- Closes an electrical cabinet that sits under a hatch in a vehicle's deck; one person lifts it off for service.
- Datum: the cabinet's centre, at the lid's underside.
- Cabinet lip: outer size 772 x 1,272 mm, with a soft foam seal on it.
- Fourteen standoffs with M5 threads carry the lid: at x = ±372 with y = 0, ±285 and ±570, and at y = ±622 with x = ±150.
- Two bow handles, 38 mm high, each with M5 threads 120 mm apart across the cabinet, at y = ±500.
- The deck hatch is 46 mm above the datum and must not touch the handles.
- Dust and drips from above; nobody stands on it.
- Yearly need: 8.

With 46 mm up to the hatch and 38 taken by the handles, the lid may be 8 thick at most, and there is little room for folded stiffeners. I use flat 3 mm aluminium, 5052-H32. It leaves 5 above the handles.

The weight decides the material. One person stands on the deck beside the opening and lifts at foot level, nearly half a metre out and with the hands 1 m apart: 10 kg is about the most there. The aluminium sheet weighs 0.772 x 1.272 x 3 x 2.7 = 8 kg; 4 mm would make it 10.6. In S235, 3 mm would weigh 0.772 x 1.272 x 3 x 7.85 = 23 kg, far too heavy. Aluminium bends three times as far as steel, but the sheet spans only 285 between the side screws, and the soft foam still follows it.

The outline matches the lip, with corners of 10. All eighteen holes are 5.5 for M5: fourteen for the standoffs and four for the handles, whose screws come from below. Everything is laser-cut in one pass, and the sheet then gets a conversion coat, so that paint holds on the aluminium, and is painted.

The part in CadQuery (millimetres):

```python
"""Cabinet lid."""

import cadquery as cq

PANEL = 3  # thickness of the lid's sheet, aluminium 5052-H32: one person lifts it
CABINET_W = 700
CABINET_LENGTH = 1200
CABINET_LIP = 36
LID_W, LID_LENGTH = CABINET_W + 2 * CABINET_LIP, CABINET_LENGTH + 2 * CABINET_LIP
LID_EDGE = 14
HANDLE_Y = 500
HANDLE_SCREWS = 60
SIDE_STANDOFFS = [(s * (LID_W / 2 - LID_EDGE), 285 * k) for s in (-1, 1) for k in range(-2, 3)]
END_STANDOFFS = [(x, CABINET_LIP - LID_EDGE) for x in (-150, 150)]
LID_SCREWS = SIDE_STANDOFFS + [(x, s * (CABINET_LENGTH / 2 + y)) for s in (-1, 1) for x, y in END_STANDOFFS]


def corners(x, y):
    return [(sx * x, sy * y) for sx in (-1, 1) for sy in (-1, 1)]


lid = (
    cq.Workplane("XY")
    .box(LID_W, LID_LENGTH, PANEL, centered=(True, True, False))
    .edges("|Z")
    .fillet(10)
    .faces(">Z")
    .workplane(origin=(0, 0, PANEL))
    .pushPoints(LID_SCREWS + corners(HANDLE_SCREWS, HANDLE_Y))
    .hole(5.5)
)

result = lid
```
